A lifting column of 44 mm square section, with a 32 mm bore, stands on this part, which also locates the lower bearing of the 16 mm ball screw inside it. From the steel bed below (z = 0) and the column's axis, the bed offers four M8 threads at (±46, ±38), the column and a 100 mm sleeve tube round it stand at z = 18, a deck sheet covers everything outside the sleeve from z = 19, and four M5 screws rise from below at (±16, ±16) into the column, first passing a retainer that holds the 28 x 12 mm bearing in from underneath. The screw pushes with up to 2.4 kN either way when the lift meets its stop, the arms add 40 N m of overturning, two cable bundles of 3.9 mm rise at (-30, -27) and (-23, -32) with a 2 mm lead midway between them, and 60 are wanted each year.

Bearing, column and screw must share one axis, so a single block carries both seats. It is milled from 6061, light and easily bored at 60 a year.

From below, a bore 0.01 mm under 28 mm takes the bearing over its full 12 mm. A 22 mm hole runs on above it, clears the screw by 3 mm and leaves a shoulder. At 2.4 kN that shoulder sees 2400 / (π/4 x (28² - 22²)) = 10 MPa. On top, a 31.8 mm pilot, 2 mm high, centres the column's bore.

The block is 116 x 100 x 18 mm, just wide enough for the sleeve to stand on. The deck lies only 1 mm above it, so the M8 heads are sunk 10 mm, which leaves 8 mm under them. An 8 mm wide slot lets both cable bundles and the lead through.

The part in CadQuery (millimetres):

```python
"""Column foot. The origin is on the column's axis, 448 below the top of the bed: the block's underside is at z = 448."""

import math
import cadquery as cq

DECK_Z, DECK_T = 470, 3
TUBE = 25
TUBE_Z = DECK_Z - DECK_T - TUBE
COLUMN_BORE = 32
COLUMN_PORT = 16
COLUMN_PILOT = 2
BED_T = 8
FOOT_T = 18
FOOT_X = 58
FOOT_Y = 50
FOOT_SCREW = (46, 38)
FIXED_BEARING = (12, 28, 12)
FOOT_SUNK = 10
LIFT_CABLES = ((-30, -27), (-23, -32))
BED_Z = TUBE_Z - 2
FOOT_Z = BED_Z + BED_T
COLUMN_Z = FOOT_Z + FOOT_T
TIGHT = 0.01
CLEAR = {2: 2.4, 2.5: 2.9, 3: 3.4, 4: 4.5, 5: 5.5, 6: 6.6, 8: 9}
CAP_HEAD = {2: 3.8, 2.5: 4.5, 3: 5.5, 4: 7, 5: 8.5, 6: 10, 8: 13}


def corners(x, y): return [(x, y), (-x, y), (-x, -y), (x, -y)]


def level(z): return cq.Workplane("XY", origin=(0, 0, z))


def slot(a, b, d, z):
    """A workplane at z with a slot of width d between the centres a and b."""
    length = math.dist(a, b) + d
    angle = math.degrees(math.atan2(b[1] - a[1], b[0] - a[0]))
    return level(z).center((a[0] + b[0]) / 2, (a[1] + b[1]) / 2).slot2D(length, d, angle)


block = level(FOOT_Z).rect(2 * FOOT_X, 2 * FOOT_Y).extrude(FOOT_T).edges("|Z").fillet(6)
pilot = level(COLUMN_Z).circle((COLUMN_BORE - 0.2) / 2).extrude(COLUMN_PILOT)  # it puts the bearing on the column's axis
bearing_seat = level(FOOT_Z).circle((FIXED_BEARING[1] - TIGHT) / 2).extrude(FIXED_BEARING[2])
lift_cable_way = slot(*LIFT_CABLES, 8, FOOT_Z).extrude(FOOT_T)

result = (
    block.union(pilot)
    .cut(bearing_seat)
    .cut(lift_cable_way)
    .copyWorkplane(level(COLUMN_Z))
    .pushPoints(corners(*FOOT_SCREW))
    .cboreHole(CLEAR[8], math.ceil(2 * CAP_HEAD[8] + 0.5) / 2, FOOT_SUNK)
    .copyWorkplane(level(COLUMN_Z))
    .pushPoints(corners(COLUMN_PORT, COLUMN_PORT))
    .hole(CLEAR[5])
    .copyWorkplane(level(COLUMN_Z + COLUMN_PILOT))
    .pushPoints([(0, 0)])
    .hole(22)
)
```
